- Carries a servo motor's torque to the large gear of the reducer that turns a robot on its base.
- All distances are from the motor's flange face, along its shaft.
- Shaft: 16 mm, ends at 35, with an M4 thread in its end. A 5 mm key lies from 7 to 27 and stands 10 mm from the axis.
- Large gear: module 1.5, 106 teeth, 20° pressure angle, unshifted, from 29 to 39. Centre distance 95.25 mm.
- Room: a 40 mm round pocket, from the motor's 4 mm centring boss down to 43.5. From 42 on, a reducer's edge comes within 4.3 mm of the shaft's axis.
- Peak torque 5.9 N m, up to 3,830 rpm, reversing, in grease.
- Yearly need: 300.

The centre distance fixes the teeth: 2 × 95.25 / 1.5 − 106 = 21. They are 12 mm wide, from 28 to 40, and so overlap the mating gear by 1 mm at each end.

Peak tooth force is 5.9 / 0.01575 = 375 N. The load is modest but reverses at speed, so the gear is 16MnCr5, hobbed and case-hardened, with the bore ground afterwards.

The 26 mm sleeve is smaller than the tooth root, so the hob runs out freely over it. It leaves 2.4 mm at the keyway's corners. A groove at the keyway's blind end gives its cutter room to run out. A second groove, 1 mm wide and 0.3 mm deep, is turned at the bore's floor before hardening, for the grinding wheel. In a plain corner the wheel would have to stop short of the floor, and would leave a ridge in the shaft's way.

The bore stops on a 5 mm floor that rests on the shaft's end. One M4 screw through the floor clamps the gear endways, and the key carries the torque. The screw needs a button head, which is 2.2 mm high and ends at 42.2; a cap head would reach 44 and strike the pocket's floor.

The model, in CadQuery:

```python
"""J1 pinion. z runs along the shaft, away from the motor; z = 0 lies 5 mm from the motor's flange face."""

import math
import cadquery as cq

LEAD_IN = 0.5
CLEARANCE = {4: 4.5}
J1_MOTOR_Z = 348
J1_MODULE = 1.5
J1_PINION_TEETH = 21
J1_GEAR_Z, J1_GEAR_WIDTH = 309, 10
BACKLASH = 0.06
GEAR_GAP = 5

# 750 W motor
SHAFT, SHAFT_LENGTH, KEY, END_SCREW = 16, 35, 5, 4


def polar(r, angle):
    return r * math.cos(math.radians(angle)), r * math.sin(math.radians(angle))


def tooth_angle(module, teeth, r, backlash=BACKLASH):
    """Half the angle of a 20 degree involute tooth at radius r, in degrees."""
    pressure, pitch_r = math.radians(20), module * teeth / 2
    at_r = math.acos(min(1, pitch_r * math.cos(pressure) / r))
    thickness = module * math.pi / 2 - backlash
    return math.degrees(thickness / (2 * pitch_r) + math.tan(pressure) - pressure - math.tan(at_r) + at_r)


def draw_gear(sketch, module, teeth):
    root, tip = module * (teeth / 2 - 1.25), module * (teeth / 2 + 1)
    start = module * teeth / 2 * math.cos(math.radians(20))
    middle = (start + tip) / 2

    def flank(r, side, n):
        return polar(r, 360 * n / teeth + side * tooth_angle(module, teeth, r))

    sketch = sketch.moveTo(*flank(root, -1, 0))
    for k in range(teeth):
        if k > 0:
            sketch = sketch.lineTo(*flank(root, -1, k))
        sketch = (
            sketch.lineTo(*flank(start, -1, k))
            .threePointArc(flank(middle, -1, k), flank(tip, -1, k))
            .lineTo(*flank(tip, 1, k))
            .threePointArc(flank(middle, 1, k), flank(start, 1, k))
            .lineTo(*flank(root, 1, k))
        )
    return sketch.close()


J1_PINION_LENGTH = J1_MOTOR_Z - GEAR_GAP - J1_GEAR_Z + 1
KEYWAY_LENGTH = 24
WHEEL_GROOVE_WIDTH, WHEEL_GROOVE_DEPTH = 1, 0.3  # at the bore's floor, where the grinding wheel runs out

length, width = J1_PINION_LENGTH, J1_GEAR_WIDTH + 2
keyway_top = SHAFT / 2 + KEY / 2 - 0.2
bore, hole, floor = SHAFT / 2, CLEARANCE[END_SCREW] / 2, SHAFT_LENGTH - GEAR_GAP
sleeve, tip, relief = bore + 5, J1_MODULE * (J1_PINION_TEETH / 2 + 1), keyway_top + 0.6

section = [
    (bore, LEAD_IN), (bore + LEAD_IN, 0),
    (sleeve - LEAD_IN, 0), (sleeve, LEAD_IN),
    (sleeve, length - width), (tip, length - width),
    (tip, length - LEAD_IN), (tip - LEAD_IN, length),
    (hole, length), (hole, floor),
    (bore + WHEEL_GROOVE_DEPTH, floor), (bore + WHEEL_GROOVE_DEPTH, floor - WHEEL_GROOVE_WIDTH),
    (bore, floor - WHEEL_GROOVE_WIDTH),
    (bore, KEYWAY_LENGTH + 3), (relief, KEYWAY_LENGTH + 3), (relief, KEYWAY_LENGTH), (bore, KEYWAY_LENGTH),
]
blank = cq.Workplane("XZ").polyline(section).close().revolve(360, (0, 0), (0, 1))

tooth_gaps = draw_gear(
    cq.Workplane("XY").workplane(offset=length - width).circle(J1_MODULE * J1_PINION_TEETH),
    J1_MODULE,
    J1_PINION_TEETH,
).extrude(width)

keyway = cq.Workplane("XY").box(keyway_top, KEY, KEYWAY_LENGTH + 1, centered=(False, True, False))

result = blank.cut(tooth_gaps).cut(keyway)
```
